- Closes the hole in a mower's wheel cover through which the wheel's screw is reached.
- The hole is round and opens slightly outward: 13.1 mm across at 6.8 mm below the cover's face, 13.2 mm at 3 mm.
- The screw's head ends 8.2 mm below the face. The plug may not stand proud of the face, where grass would pull at it.
- It has to stay in while the wheel turns and gets hosed, yet an owner must be able to prise it out and push it back many times.
- Frost to −20 °C. Quantity: 40,000 a year.

A plug that is removed by hand and still grips a tapered hole has to be soft, so it is a small TPE moulding and holds by squeeze alone.

It is a cup, 13.6 mm across and 3.8 mm high, open toward the screw. Against a hole of about 13.1 mm that leaves 0.5 mm to squeeze, some 4% of its width. The skirt is about 1.5 mm thick and can bend inward, which a solid disc could not do as easily. The closed end is 1.4 mm thick.

The lower edge is tapered over 0.8 mm so that a thumb can start it. At 3.8 mm high it can sit 3 mm below the cover's face and still clear the screw's head.

The part in build123d (millimetres):

```python
"""Wheel plug. z = 0 is its open end, 6.8 mm below the cover's face; z points outward."""

from functools import cache
from build123d import *

CAP_HOLE = 13


def figure(corners, z=0, r=0, on=Plane.XY):
    """A flat polygon at height z of a plane, its corners rounded by r."""
    face = Face(Wire.make_polygon([(x, y, z) for x, y in corners]))
    return on * (face.fillet_2d(r, face.vertices()) if r else face)


def turned(corners):
    """A profile of (r, z) corners, revolved about z."""
    return Solid.revolve(figure(corners, on=Plane.XZ), 360, Axis.Z)


@cache
def make_wheel_plug():
    with BuildPart() as part:
        add(turned([(0, 2.4), (CAP_HOLE / 2 - 1.3, 2.4), (CAP_HOLE / 2 - 1.2, 0), (CAP_HOLE / 2 - 0.2, 0), (CAP_HOLE / 2 + 0.3, 0.8), (CAP_HOLE / 2 + 0.27, 3.8), (0, 3.8)]))
    return part.part


result = make_wheel_plug()
```
